Make a bright cap that hides the screw in a toy propeller's hub and comes off by fingernail when the propeller is changed. The hub is 9.8 mm across with a pocket of 7 mm; from the pocket's floor at z = 0 its rim is at 2.9 mm, two notches 3 mm wide cut the rim down to 2.5 mm, and the screw's head, 3.2 mm across, stands 1.4 mm high in the middle. The cap spins with the hub at up to 6,600 rpm, must not shake loose or unbalance it, and may rise to z = 9; at four to an aircraft, 400,000 are needed a year.

A push fit adds no piece, and a nail can undo it. A light snap would do the same, but needs an undercut in the hub. The plug is 6.8 mm across, loose in the pocket, with three ribs that stand 0.1 mm tight. Ribs crush a little where a full ring would be too tight or too loose with each small change in size. They are 120° apart, so the cap stays balanced.

The plug seats on the pocket's floor and is hollow, 4.6 mm across at its mouth, to clear the screw's head. The dome is 10 mm across, just over the hub, and ends at z = 9. Its flat underside is at z = 3.5, 1 mm above the notches' floor, which is room for a nail.

It is moulded in ABS, which takes chrome plating well, and parted at the rim so that the line does not cross the dome. The plug must be masked from the plating: a metal skin of some 0.025 mm would make the ribs 0.15 mm tight instead of 0.1 mm, and too hard to crush.

CAD program (build123d, mm):

```python
"""Spinner. Its ribbed plug seats on the floor of the hub's pocket; a nail in one of the hub's notches lifts it off.
The pocket's floor, z = 0 in the brief, lies at z = 51 here."""

import math
from build123d import *

DRAFT = 1
CRUSH_RIB = 0.9
HUB_TOP = 53.9
PROP_SEAT = 51
SPINNER_R, SPINNER_LOW, SPINNER_TOP, SPINNER_PLUG = 5, 54.5, 60, 7
SPINNER_CRUSH = 0.1


def tan(angle):
    return math.tan(math.radians(angle))


def polar(r, angle, about=(0, 0)):
    return (about[0] + r * math.cos(math.radians(angle)), about[1] + r * math.sin(math.radians(angle)))


def boss(places, z0, z1, d, angle=DRAFT, mode=Mode.ADD):
    """Round bosses, or holes, d across at z0 and narrowing toward z1."""
    high, turn = abs(z1 - z0), (180 * (z1 < z0), 0, 0)
    with Locations(*[Location((x, y, z0), turn) for x, y in places]):
        if angle:
            Cone(d / 2, d / 2 - high * tan(angle), high, align=(Align.CENTER, Align.CENTER, Align.MIN), mode=mode)
        else:
            Cylinder(d / 2, high, align=(Align.CENTER, Align.CENTER, Align.MIN), mode=mode)


def crush_ribs(r, angles, z0, z1, about=(0, 0), draft=0):
    """Round ribs with their axes on the radius r, pointed at z0 to lead the other part in."""
    places, shoulder = [polar(r, a, about) for a in angles], z0 + math.copysign(0.6, z1 - z0)
    boss(places, shoulder, z1, CRUSH_RIB, -draft)
    boss(places, shoulder, z0, CRUSH_RIB, 25)


plug, skirt = SPINNER_PLUG / 2 - 0.1, (SPINNER_R, HUB_TOP + 1.1)
with BuildPart() as spinner:
    with BuildSketch(Plane.XZ):
        with BuildLine():
            Polyline(skirt, (SPINNER_R + 0.05, SPINNER_LOW), (plug, SPINNER_LOW), (plug - 0.05, PROP_SEAT), (2.3, PROP_SEAT),
                     (2.2, HUB_TOP + 2.8), (1.1, SPINNER_TOP - 1.7), (0, SPINNER_TOP - 1.7), (0, SPINNER_TOP), (0.3, SPINNER_TOP))
            TangentArc((0.3, SPINNER_TOP), skirt, tangent=(1, -0.1))
        make_face()
    revolve()
    crush_ribs((SPINNER_PLUG + SPINNER_CRUSH - CRUSH_RIB) / 2, range(0, 360, 120), PROP_SEAT, SPINNER_LOW)

result = spinner.part
```
